The upper end of an ocean data logger's housing must carry all its connectors and keep out 10 bar of seawater. The anodised aluminium tube is 160 mm outside. Its bore is 150.5 mm for the first 12 mm, then tapers to a 148 mm sealing bore by 15.5 mm, which runs on to 30 mm; three M4 screw holes lie 7 mm from the end, 120° apart. Six instrument connectors (7/16-20, 23 mm plug sleeves), one battery connector (same thread, 34 mm sleeve) and one tether connector (3/4-16, 68 mm sleeve) screw in from outside, beside a 25 mm zinc anode on an M8 stud. Inside, a board bracket needs two M4 threads at x = 10, y = ±12 mm from the axis. The yearly need is two.

I turn the lid from 6061 bar to match the tube, then mill its ports and hard anodise it, with the anode's M8 thread and the three radial M4 threads masked. The coating insulates, so the zinc protects the lid only through a bare thread, and the tube only through the M4 screws, which seat in bare countersinks. A 10 mm lip bears on the tube's end and a 26 mm plug enters it, so the sea presses the lid home and three M4 screws only keep it on.

The O-ring groove starts 17.5 mm below the lip, inboard of the screws. From its floor to the tube's bore are 2.8 mm, which squeezes the 3.53 mm cord by about a fifth. The solid plate is 36 mm thick and, before its holes, sees about 1.24 × 1 × (74/36)² = 5 N/mm².

Seven ports lie on a 50 mm radius at 36° steps. The tether port is 38 mm off centre, in the gap of that arc. The tightest pair, tether and battery sleeves, clear each other by 1.6 mm. The anode takes the space left near the middle.

Two notches under the lip, 3 mm high and 4 mm deep, let a screwdriver lift the lid against the O-ring's grip.

CAD program (CadQuery, mm):

```python
"""Data lid."""

import math
import cadquery as cq

PITCH = {4: 0.7, 8: 1.25}


def sin(degrees):
    return math.sin(math.radians(degrees))


def cos(degrees):
    return math.cos(math.radians(degrees))


def polar(radius, degrees):
    return radius * cos(degrees), radius * sin(degrees)


WALL = 6
LIP = 10
PLUG_L = 26
PILOT_L = 11.5
PILOT_STEP = 2.5
PLUG_PLAY = 0.16
GLAND_Z = 17.5
GLAND_W = 4.8
GLAND_DEPTH = 2.8
PRY_AZ, PRY_D, PRY_H, PRY_DEPTH = (90, 270), 25, 3, 4  # two notches under each lip take a screwdriver
RADIAL_Z = 7
RADIAL_AZ = (0, 120, 240)
RADIAL_TAP = 9
PORT, PORT_PITCH, PORT_TAP = 11.11, 1.27, 16  # 7/16-20 UNF; a bulkhead connector seals on the flat face, by an O-ring in its shoulder
BIG_PORT, BIG_PITCH = 19.05, 1.588  # 3/4-16 UNF
ANODE_STUD = 8
DATA_ANODE_AT = (14, 0)
DATA_D = 160
DATA_PORTS, TETHER_PORT = [polar(50, 36 * k) for k in range(-3, 4)], (-38, 0)
FOOT_SCREWS = ((10, 12), (10, -12))
FOOT_TAP = 10


def half_section(points):
    """A turned piece's half section, from (radius, height) points."""
    return cq.Workplane("XZ").polyline(points).close()


def tap_drill(d, pitch=None):
    return round((d - (pitch or PITCH[d])) * 20) / 20


def pilot_r(d):
    return d / 2 - WALL + (PILOT_STEP - PLUG_PLAY) / 2


def gland_r(d):
    return d / 2 - WALL - GLAND_DEPTH


def plug_side(d):
    """A cap's section from the axis of its inner face to the rim of its lip; z = 0 bears on the tube."""
    plug, pilot, lip = d / 2 - WALL - PLUG_PLAY / 2, pilot_r(d), d / 2
    return [(0, -PLUG_L), (plug - 0.5, -PLUG_L), (plug, 1.4 - PLUG_L), (plug, -PILOT_L), (pilot, 1 - PILOT_L), (pilot, 0), (lip, 0)]


def lip_side(d, thickness=LIP):
    return [(d / 2, thickness - 1), (d / 2 - 1, thickness), (0, thickness)]


def gland(d):
    return half_section([(gland_r(d), -GLAND_Z), (d / 2, -GLAND_Z), (d / 2, -GLAND_Z - GLAND_W), (gland_r(d), -GLAND_Z - GLAND_W)])


def pry_places(d):
    return [polar(d / 2 - PRY_DEPTH + PRY_D / 2, az) for az in PRY_AZ]


def end_cap(d, ports, big_ports, anodes, mounts):
    cap = half_section(plug_side(d) + lip_side(d)).revolve(360, (0, 0), (0, 1))
    cap = cap.cut(gland(d).revolve(360, (0, 0), (0, 1)))
    cap = cap.cut(cq.Workplane("XY").pushPoints(pry_places(d)).circle(PRY_D / 2).extrude(PRY_H))

    # Each thread is at its major diameter, over its tap drill.
    clear = 1  # the radial drills start this far outside the pilot
    for az in RADIAL_AZ:
        x, y = polar(pilot_r(d) + clear, az)
        side = cq.Workplane(cq.Plane((x, y, -RADIAL_Z), (-sin(az), cos(az), 0), (cos(az), sin(az), 0)))
        cap = (
            cap.copyWorkplane(side)
            .pushPoints([(0, 0)])
            .cboreHole(tap_drill(4), 4, RADIAL_TAP + clear, RADIAL_TAP + 3 * PITCH[4] + clear)
        )

    outside = cq.Workplane("XY", origin=(0, 0, LIP))
    cap = (
        cap.copyWorkplane(outside)
        .pushPoints(ports)
        .cboreHole(tap_drill(PORT, PORT_PITCH), PORT, PORT_TAP)
        .copyWorkplane(outside)
        .pushPoints(big_ports)
        .cboreHole(tap_drill(BIG_PORT, BIG_PITCH), BIG_PORT, PORT_TAP + 4)
        .copyWorkplane(outside)
        .pushPoints(anodes)
        .cboreHole(tap_drill(ANODE_STUD), ANODE_STUD, 12, 16)
    )

    # The inner face looks down, so its y runs backwards.
    inside = cq.Workplane(cq.Plane((0, 0, -PLUG_L), (1, 0, 0), (0, 0, -1)))
    return (
        cap.copyWorkplane(inside)
        .pushPoints([(x, -y) for x, y in mounts])
        .cboreHole(tap_drill(4), 4, FOOT_TAP, FOOT_TAP + 3)
    )


DATA_LID = dict(ports=DATA_PORTS, big_ports=[TETHER_PORT], anodes=[DATA_ANODE_AT], mounts=FOOT_SCREWS)

result = end_cap(DATA_D, **DATA_LID)
```
